In a toy quadcopter built 150,000 times a year, a pouch cell 33 mm long and 20 mm wide lies between a door below and a circuit board above, with 1 mm left between cell and board. Something in that gap has to stop the cell from rattling and spread its push of about 50 N when the craft falls on its back. The walls round the cell leave 33.6 x 20.6 mm, the board is at least 18.8 mm wide there with no parts on its underside, and the user takes the cell out downward for every charge, so nothing may drop out with it.

A soft sheet slightly thicker than the gap does both jobs. The pad is foam, 1.5 mm thick, and is squeezed by 0.5 mm when the door shuts, so the cell stays pressed down within its size tolerance.

It measures 33 x 20 mm and covers the cell's whole top. Spread over the roughly 500 mm² of the cell's flat top, 50 N comes to about 0.1 MPa, which spares the pouch. The 0.3 mm left on each side keeps it off the walls, and the corners are rounded to 1 mm.

The foam is self-adhesive and sticks to the board, so it stays behind when the cell comes out. A flat outline like this is cut from sheet on a steel-rule die.

CAD program (build123d, mm):

```python
"""Battery pad."""

import functools
from build123d import *

CELL_L = 33
CELL_W = 20
PAD_L, PAD_W, PAD_T, PAD_CORNER = CELL_L, CELL_W, 1.5, 1


def pad(length, width, thickness):
    with BuildPart() as part:
        with BuildSketch():
            RectangleRounded(length, width, PAD_CORNER)
        extrude(amount=thickness)
    return part.part


@functools.cache
def make_battery_pad():
    return pad(PAD_L, PAD_W, PAD_T)


result = make_battery_pad()
```
